Three of these on a gripper hold turned parts of 125 to 135 mm diameter from outside, each pressing with 820 N anywhere up to its tip, wet with coolant. It stands on a steel jaw pad, 20 mm wide, which in the open position runs from 89 to 127.5 mm from the gripper's axis, with an M8 thread at 100.5 and a 5 mm dowel at 113, 9.5 mm proud. The jaw moves 10 mm inward, the open finger must clear the largest part by 2 mm, and the part's inner face lies 2.5 to 8.5 mm above the pad. Some 80 mm of the part's length should be within reach, nothing may stand more than 100 mm above the pad, and customers change the set by hand; 600 a year.

The gripping face lies 70 mm from the axis, 2.5 mm clear of a 135 mm part, and is 88 mm high from pad to tip.

The worst load is at the tip, 86 mm above the pad: 820 N × 86 mm = 71 N m. The foot is weakest beside its sunk screw, where a section modulus of about 1,000 mm³ gives at most some 70 MPa. 7075 takes that easily and keeps the finger light. It is milled and hard anodised against wear.

The foot is 29.5 mm high and reaches out over the pad. One M8 screw, sunk to leave 10 mm under its head, holds it. With the dowel fixing the position, a customer undoes a single screw.

Ten round flutes at 6 mm pitch, 1.4 mm deep, leave lands about 1.5 mm wide. They give the coolant film somewhere to go when the finger closes.

CAD program (OpenSCAD, mm):

```openscad
// Finger, in the open position. x runs outward from the gripper's axis, z up from 75 mm below the pad's face.

$fn = 96;

PAD_TOP = 75;
FINGER_W = 20;
FINGER_L = 88;
FINGER_IN = 70;
FINGER_OUT = 93;
FINGER_BACK_R = 70;
FOOT_END = 128.5;
FOOT_H = 29.5;
FOOT_BEVEL = 5;
HEEL_BEVEL = 1;
FACE_BEVEL = 3.2;
TIP_BEVELS = [2, 3];
FLUTES = 10;
FLUTE_FIRST = 27.5;
FLUTE_PITCH = 6;
FLUTE_D = 5;
FLUTE_DEPTH = 1.4;
FINGER_SCREW_X = 100.5;
FINGER_PIN_X = 113;
FINGER_GRIP = 10;  // foot left under the screw's head
FINGER_TIP = PAD_TOP + FINGER_L;
SLIP = 0.02;

SCREW_D = 8.5;
SCREW_HEAD_D = 14;
PIN_D = 5 + SLIP;
PIN_MOUTH = 0.3;
eps = 0.01;

half = FINGER_W / 2;
instep = PAD_TOP + FOOT_H;
shy = FACE_BEVEL * tan(30);

module plan() {
    side = [
        [FINGER_IN, half - FACE_BEVEL],
        [FINGER_IN + shy, half],
        [FOOT_END - HEEL_BEVEL, half],
        [FOOT_END, half - HEEL_BEVEL]
    ];
    polygon(concat(side, [for (i = [3:-1:0]) [side[i][0], -side[i][1]]]));
}

// The round back, bevelled at the tip.
module finger_back() {
    translate([FINGER_OUT - FINGER_BACK_R, 0, PAD_TOP])
        rotate_extrude($fn = 360)
            polygon([
                [0, 0],
                [FINGER_BACK_R, 0],
                [FINGER_BACK_R, FINGER_L - TIP_BEVELS[1]],
                [FINGER_BACK_R - TIP_BEVELS[1], FINGER_L],
                [0, FINGER_L]
            ]);
}

// Cuts an upper corner at (x, z) across the finger; a negative size runs towards -x.
module corner_bevel(x, z, size) {
    out = -sign(size) * eps;
    rotate([90, 0, 0])
        linear_extrude(FINGER_W + 2, center = true)
            polygon([
                [x + out, z + eps],
                [x + size - out, z + eps],
                [x + out, z - abs(size) - eps]
            ]);
}

module flutes() {
    for (k = [0:FLUTES - 1])
        translate([FINGER_IN + FLUTE_DEPTH - FLUTE_D / 2, 0, PAD_TOP + FLUTE_FIRST + k * FLUTE_PITCH])
            rotate([90, 0, 0])
                cylinder(d = FLUTE_D, h = 2 * FINGER_W, center = true);
}

module screw_hole() {
    translate([FINGER_SCREW_X, 0, PAD_TOP]) {
        translate([0, 0, -1])
            cylinder(d = SCREW_D, h = FOOT_H + 1);
        translate([0, 0, FINGER_GRIP])
            cylinder(d = SCREW_HEAD_D, h = FOOT_H - FINGER_GRIP + eps);
    }
}

module pin_hole() {
    translate([FINGER_PIN_X, 0, PAD_TOP]) {
        translate([0, 0, -eps])
            cylinder(r1 = PIN_D / 2 + PIN_MOUTH + eps, r2 = PIN_D / 2, h = PIN_MOUTH + eps);
        translate([0, 0, -eps])
            cylinder(d = PIN_D, h = FOOT_H + 1);
    }
}

module finger() {
    difference() {
        union() {
            intersection() {
                translate([0, 0, PAD_TOP])
                    linear_extrude(FINGER_L)
                        plan();
                finger_back();
            }
            translate([0, 0, PAD_TOP])
                linear_extrude(FOOT_H)
                    plan();
        }
        corner_bevel(FOOT_END, instep, -FOOT_BEVEL);
        corner_bevel(FINGER_IN, FINGER_TIP, TIP_BEVELS[0]);
        flutes();
        screw_hole();
        pin_hole();
    }
}

finger();
```
